Under a drone's left wing this part hangs a 16 mm rotor boom on two spars. From the boom's line, the main spar and the chord plane: spars of 12 and 10 mm cross at 0 and 120 aft; the boom runs 35 below and must enter from underneath. Two 8 mm thick metal hangers hold it at 16 ahead and 136 aft; their ears reach 18.5 either side, and the caps below them 16. Rotors lift 32 N at 339 ahead and 40 N at 324 aft, together or singly. Two motor controllers, 26 x 56 x 11, go under the tube on a screwed cover. The wing stub's pocket ends 41 inboard, and the outer wing starts 24 outboard. That wing's 26 x 6 tongue enters at 20 to 46 aft, 0.5 above the chord plane, and is held from above by an M4 screw, 27 inboard and 29 aft, and an M3 screw, 16 outboard and 37 aft. A 20 x 9 plug joins at 70 aft. Leads come out of the stub by two cable ways, at 36 to 54 and 66 to 86 aft, from 8 below the chord plane to 4 above. Make 200 a year, for outdoor use.

Spar eyes, hanger seats, a controller bay and a wing lock in one light piece mean a hollow, undercut shape; at 200 a year I print it in PA12 powder with 1.2 mm walls.

With only the front rotor pulling, the main spar's eye takes 32 × 459 / 120 = 122 N. Both eyes therefore run the full 65 mm width, and 2.4 mm gussets brace the main one.

Each end wall has a hood that encloses a hanger and hooks under its ears. The largest downward pull, 68 N on 37 mm² of ledge, makes 1.8 MPa. The clamp screws squeeze only metal and tube.

A 17 mm notch lets the tube in from below. The pod ends 56 mm under the chord plane, which leaves 2 mm between tube and controllers. The roof is 2 mm thick where the wing's tongue is screwed up against it, and has windows elsewhere.

The part in CadQuery (millimetres):

```python
"""Left saddle. x runs outboard from the boom's line, z up from the chord plane, and y aft with the main spar at 30."""

import cadquery as cq

GLUE = 0.1  # bond line
PLAY = 0.2  # the least clearance of printed and cut pieces
SHELL = 1.2  # wall of the printed pieces
M3_CLEAR = 3.4
M4_CLEAR = 4.5
WING_Z, JOINT_X = 145, 341
MAIN_Y = 30
MAIN_D = 12
REAR_Y = 150
REAR_D = 10
DUCTS, DUCT_Z, PLUG_Y = ((66, 84), (96, 116)), (-8, 4), 100  # cable ways to the saddle, and the wing's plug
LOCK_SCREWS = [(290, 59), (333, 67)]
BOOM_X = 317
BOOM_Z = 110
WING_PLUG = (10, 20, 9)
HEAD_X, HEAD_Y, HEAD_Z = (-41, JOINT_X - BOOM_X), (18, 162), (-15.5, 8.5)
POD_HALF = 17
POD_BOTTOM = -56
POD_NOTCH = 17
POD_BOSS = (6.5, 9)
GUSSET_L, MAIN_GUSSET_FOOT, MAIN_GUSSET_T = 22, 38, 2.4
ROOF_T, ROOF_WINDOW, ROOF_WINDOWS, EYE_WALL = 2, (46, 26), (97, 127), 1.5
POD_SCREWS = [(x, y) for x in (-13.2, 13.2) for y in (21.5, 158.5)]
TONGUE_Y = (50, 76)
TONGUE_Z = (0.5, 6.5)
CLAMP_HALF = 16
CLAMP_GAP = 1
CAP_W, CAP_EAR, CAP_R = 8, 6, 11
HANGER_HALF, HANGER_Y = 18.5, (HEAD_Y[0] - PLAY - CAP_W / 2, HEAD_Y[1] + PLAY + CAP_W / 2)


def block(xs, ys, zs):
    size = [abs(v[1] - v[0]) for v in (xs, ys, zs)]
    return cq.Workplane("XY").box(*size).translate(tuple(sum(v) / 2 for v in (xs, ys, zs)))


def rod(start, way, d, length):
    return cq.Workplane(cq.Plane(origin=start, normal=way)).circle(d / 2).extrude(length)


def wider(span, by=GLUE):
    return span[0] - by, span[1] + by


def around(middle, size):
    return middle - size / 2, middle + size / 2


def hanger_hood(y, way):
    """On the pod's end wall, which it faces along way: it holds a hanger above and hooks under its ears."""
    mouth, wall, (low, high) = y - way * CAP_W / 2, y + way * (CAP_W / 2 + PLAY), wider((CLAMP_GAP / 2, CLAMP_GAP / 2 + CAP_EAR))
    hood, hollow = [
        block(around(0, 2 * (HANGER_HALF + GLUE + grow)), (mouth, end), (low - 2 * grow, high + grow))
        .union(rod((0, mouth, 0), (0, way, 0), 2 * (CAP_R + GLUE + grow), abs(end - mouth)))
        for grow, end in ((SHELL, wall + way * SHELL), (0, wall))
    ]
    room = block(around(0, 2 * (CLAMP_HALF + PLAY)), (mouth, wall), (-2 * CAP_R, CLAMP_GAP))  # room for the cap
    return hood.cut(hollow).cut(room)


def make_left_saddle():
    """Hangs the boom on both spars and houses two motor controllers; the tube goes in from below."""
    drop, pod, inside, (front, back) = BOOM_Z - WING_Z, around(0, 2 * POD_HALF), wider(HEAD_Y, -SHELL), HEAD_Y
    saddle = (
        block(HEAD_X, HEAD_Y, HEAD_Z)
        .cut(block(wider(HEAD_X, -SHELL), inside, wider(HEAD_Z, -SHELL)))
        .union(block(pod, HEAD_Y, (POD_BOTTOM, HEAD_Z[0])))
    )
    for ys in ((front, front + GUSSET_L), (back - GUSSET_L, back)):
        saddle = saddle.union(block(pod, ys, HEAD_Z))  # the pod's walls run up to the spar eyes
    saddle = saddle.cut(block(wider(pod, -SHELL), inside, (POD_BOTTOM, HEAD_Z[1] - SHELL)))
    gusset = [(front, HEAD_Z[0]), (front + MAIN_GUSSET_FOOT, HEAD_Z[0]), (front + GUSSET_L, HEAD_Z[1]), (front, HEAD_Z[1])]
    for x in (POD_HALF - SHELL, SHELL - POD_HALF - MAIN_GUSSET_T):
        # they brace the main spar's eye, which takes the larger load
        saddle = saddle.union(cq.Workplane("YZ", origin=(x, 0, 0)).polyline(gusset).close().extrude(MAIN_GUSSET_T))
    saddle = saddle.union(block(HEAD_X, wider(TONGUE_Y, 2), (HEAD_Z[1] - ROOF_T, HEAD_Z[1])))  # the wing's tongue is screwed to this
    for y in ROOF_WINDOWS:
        saddle = saddle.cut(block(around(sum(HEAD_X) / 2 - 4, ROOF_WINDOW[0]), around(y, ROOF_WINDOW[1]), (HEAD_Z[1] - ROOF_T, HEAD_Z[1])))
    inboard = cq.Plane(origin=(HEAD_X[0], 0, 0), xDir=(0, 1, 0), normal=(-1, 0, 0))
    for y, d in ((MAIN_Y, MAIN_D), (REAR_Y, REAR_D)):
        saddle = (
            saddle.union(rod((HEAD_X[0], y, 0), (1, 0, 0), d + 2 * EYE_WALL, HEAD_X[1] - HEAD_X[0]))  # spar eyes
            .copyWorkplane(cq.Workplane(inboard))
            .pushPoints([(y, 0)])
            .cskHole(d + PLAY, d + 1, 82)
        )
    plug_x = (HEAD_X[1] - WING_PLUG[0], HEAD_X[1])
    saddle = saddle.union(block(plug_x, around(PLUG_Y, WING_PLUG[1] + 3), around(0, WING_PLUG[2] + 3)))
    saddle = saddle.cut(block(plug_x, around(PLUG_Y, WING_PLUG[1] + PLAY), around(0, WING_PLUG[2] + PLAY)))
    for ys in DUCTS:
        saddle = saddle.cut(block((HEAD_X[0], HEAD_X[0] + SHELL), ys, DUCT_Z))
    saddle = saddle.cut(block((HEAD_X[1] - SHELL, HEAD_X[1]), wider(TONGUE_Y, 2 * PLAY), (TONGUE_Z[0] - 3 * PLAY, TONGUE_Z[1])))
    for y, way in zip(HANGER_Y, (1, -1)):
        saddle = saddle.union(hanger_hood(y, way).translate((0, 0, drop)))
    saddle = saddle.cut(rod((0, front, drop), (0, 1, 0), POD_NOTCH, back - front))
    saddle = saddle.cut(block(around(0, POD_NOTCH), HEAD_Y, (POD_BOTTOM, drop)))  # the tube's way in
    for (x, y), d in zip(LOCK_SCREWS, (M4_CLEAR, M3_CLEAR)):
        saddle = saddle.cut(rod((x - BOOM_X, y, HEAD_Z[1]), (0, 0, -1), d, ROOF_T))
    for x, y in POD_SCREWS:
        saddle = saddle.union(block(around(x, POD_BOSS[0]), around(y, POD_BOSS[0]), (POD_BOTTOM, POD_BOTTOM + POD_BOSS[1])))
        saddle = saddle.cut(rod((x, y, POD_BOTTOM), (0, 0, 1), 1.7, 7))
    return saddle


result = make_left_saddle()
```
